Our sampler's sliding arm needs a cover over its motors and belt. All positions are from the middle of the nose cap's lower edge, y to the rear, z up.

The nose cap is 57 square and 4 thick, with top corners of 3 radius; the cover should continue its outline back to y 292. Behind the cap is a housing 54 wide with its top at z 55.5, with M3 threads in both sides at y 10, z 15 and 46. A bar along the left has its edge at x -27 and M3 threads at y 154 and 254, z 9. A square 8 mm rod rises through the roof at y 4 to 12. On the right, a 3 mm idler pin ends at x 26.5, y 13, z 33.3; it must stay in and be oiled now and then. The carriage passes 7 below the arm and reaches up inside along its whole length. Splashes and knocks only. 40 per year.

The carriage reaches in from below, so the cover can only be a channel that is open underneath. It is 1.5 mm 5052, 57.4 wide, 57 high and 288 long, lasered, folded and powder coated. An inner bend radius of 1.5 gives 3 outside, which matches the nose cap's corners.

A channel as wide as the nose cap is too tight: it is 54 inside, just as wide as the housing, and some 0.08 of powder coat on each inner face leaves 53.84. The cover is therefore 0.4 wider, 57.4 outside and 54.4 inside. That leaves 0.24 for the scatter of the bends, and a step of only 0.2 on each side of the nose cap, or 0.28 with the coat.

The legs are as deep as the channel is wide, so the second bend needs a gooseneck punch to clear the first leg. They end level with the cap's lower edge, 7 above the carriage.

At the front of the roof a notch 9 wide lets the rod through with 0.5 on each side. It is open at the front, so the rod can go in after the cover is on. Four screws hold it to the housing and two to the bar. On the right a 2.5 hole faces the idler pin: oil goes in, and the 3 mm pin cannot come out. The long cut edges are broken by 0.25 by hand, as the piece is too large for our tumbler.

CAD program (CadQuery, mm):

```python
"""Arm cover."""

import cadquery as cq

CLEAR = {3: 3.4, 4: 4.5, 5: 5.5}
SHEET = 1.5  # thickness and inner bend radius of folded pieces
BEND = 2 * SHEET
EDGE_BREAK, LONG_EDGE = 0.25, 30  # on the pieces that are too large to tumble
ARM_SIDE = 57
ARM_L = 292
NOSE_T = 4
ARM_IN = ARM_SIDE / 2 - SHEET
ARM_ROOF = ARM_SIDE - SHEET
COVER_PLAY = 0.2  # on each side of the housing, for the powder coat and the scatter of the bends
COVER_FIX_Y, COVER_FIX_Z, COVER_LEFT_Y = 10, (15, 46), (154, 254)
SPINE_Z = (6, 12)
SPINE_MID = sum(SPINE_Z) / 2
Y_IDLER_Y = 13
Y_BELT_Z = 33.3
ROD = 8


def block(width, length, z, height):
    """A box across the middle of the arm, from the nose end at the height z."""
    return cq.Workplane("XY", origin=(0, NOSE_T, z)).box(width, length, height, centered=(True, False, False))


def drill(points, d, depth, both=False):
    """Pins along x from the middle of the arm, at points (y, z)."""
    return cq.Workplane("YZ").pushPoints(points).circle(d / 2).extrude(depth, both=both)


inner = ARM_IN + COVER_PLAY
length = ARM_L - NOSE_T

cover = (
    block(2 * (inner + SHEET), length, 0, ARM_SIDE)
    .edges("|Y and >Z").fillet(BEND)
    .cut(block(2 * inner, length, 0, ARM_ROOF).edges("|Y and >Z").fillet(SHEET))
    .cut(drill([(COVER_FIX_Y, z) for z in COVER_FIX_Z], CLEAR[3], ARM_SIDE, both=True))
    .cut(block(ROD + 1, ROD + 0.7, ARM_ROOF, SHEET))
    .cut(drill([(y, SPINE_MID) for y in COVER_LEFT_Y], CLEAR[3], -ARM_SIDE))
    .cut(drill([(Y_IDLER_Y, Y_BELT_Z)], 2.5, ARM_SIDE))  # to oil the idler
)

# the long cut edges, on both sides; holes for screws stay sharp
result = (
    cover.edges("<Y or >Y or <Z")
    .filter(lambda edge: edge.Length() > LONG_EDGE)
    .chamfer(EDGE_BREAK)
)
```
